At the elbow of a four-axis teaching arm, this part passes the "upright" of the turret on to the gripper: one rod comes up from behind, another leads on to the wrist, and the part between them must never tilt as the arm bends. With the elbow axis and the part's own middle plane as datum, it turns on a 4 mm axle in two flanged bearings, each 8 mm outside and 3 mm wide with a 9.2 × 0.6 mm flange; the rods' M3 threaded pins stand 27 mm above the axis, one 33 mm behind with its rod's middle 5 mm to one side, one 33 mm ahead with its rod's middle 5 mm to the other. The front rod pulls with up to 23 N, on a line 21 mm from the axle, and the rear one with up to 16 N; the yearly need is 2,000.

Both pins must keep their places relative to the axle, so all three holes are machined in one set-up, in a blank laser-cut from 6061-T6 plate.

The plate is 6 mm thick, just the width of the two bearings. They go in from opposite faces, each flange in its own step; only the second step needs the part turned over. Two bearings are needed because the rods pull 5 mm off the middle on opposite sides. That tilting moment, about 0.17 N·m at most, puts up to 60 N on each bearing at 3 mm centres.

The pins screw into threads through the full thickness. The outline is a triangle drawn round the axle (8 mm radius) and the pins (5.5 mm). A window lightens it and leaves a bar 6.5 mm wide along the top. Even if that bar alone took the front rod's moment of 23 × 21 = 480 N·mm, it would see only 11 MPa.

The part in CadQuery (millimetres):

```python
"""Rocker. From the elbow axis, x runs ahead and y up; z = 0 is the face on the front rod's side, 3 mm from the middle plane."""

import math
import cadquery as cq

LEVEL_PIN = (33, 27)  # levelling pins, ahead of or behind their joint and above it
LEAD_IN = 0.3
SNUG = 0.01  # off the seat of a small bearing, N7
PIVOT_BEARING = (4, 8, 3, 9.2, 0.6)  # MF84ZZ: bore, outside, width, flange, its thickness
ROCKER_THICK = 6
ROCKER_HUB = 8
ROCKER_TIP = 5.5


def cos(degrees):
    return math.cos(math.radians(degrees))


def polar(radius, degrees):
    return radius * cos(degrees), radius * cos(degrees - 90)


def rim(eye, turn):
    x, y = polar(eye[2], turn)
    return eye[0] + x, eye[1] + y


def lever(*eyes):
    """The outline drawn tight round circles (x, y, radius), given anticlockwise."""
    turns = [math.degrees(math.atan2(b[1] - a[1], b[0] - a[0]) - math.acos((a[2] - b[2]) / math.dist(a[:2], b[:2]))) for a, b in zip(eyes, eyes[1:] + eyes[:1])]
    outline = cq.Workplane("XY").moveTo(*rim(eyes[0], turns[-1]))
    for k, eye in enumerate(eyes):
        sweep = (turns[k] - turns[k - 1]) % 360
        outline = outline.threePointArc(rim(eye, turns[k] - sweep / 2), rim(eye, turns[k]))
        outline = outline.lineTo(*rim(eyes[(k + 1) % len(eyes)], turns[k]))
    return outline.close()


def seat(bearing):
    """Room for the flange of a bearing, which lies flush, and the lead-in to its press seat."""
    flange, thick = (bearing[3] + 0.2) / 2, bearing[4]
    sink = flange + LEAD_IN
    return (
        cq.Workplane("XZ")
        .polyline([(0, 0), (sink, 0), (flange, LEAD_IN), (flange, thick), (sink - thick, thick), (0, sink)])
        .close()
        .revolve(360, (0, 0), (0, 1))
    )


u, v = LEVEL_PIN
window = lever((0, 13, 3), (u - 18, v - 4, 3), (18 - u, v - 4, 3)).extrude(ROCKER_THICK)
flange_seat = seat(PIVOT_BEARING)

rocker = (
    lever((0, 0, ROCKER_HUB), (u, v, ROCKER_TIP), (-u, v, ROCKER_TIP))
    .extrude(ROCKER_THICK)
    .cut(window)
)

# elbow bearings
rocker = (
    rocker.faces(">Z").workplane(origin=(0, 0, 0))
    .hole(PIVOT_BEARING[1] - SNUG)
    .cut(flange_seat)
    .cut(flange_seat.mirror("XY", (0, 0, ROCKER_THICK / 2)))
)

# rod pins
rocker = (
    rocker.faces(">Z").workplane(origin=(0, 0, 0))
    .pushPoints([(-u, v), (u, v)])
    .hole(3)
)

result = rocker
```
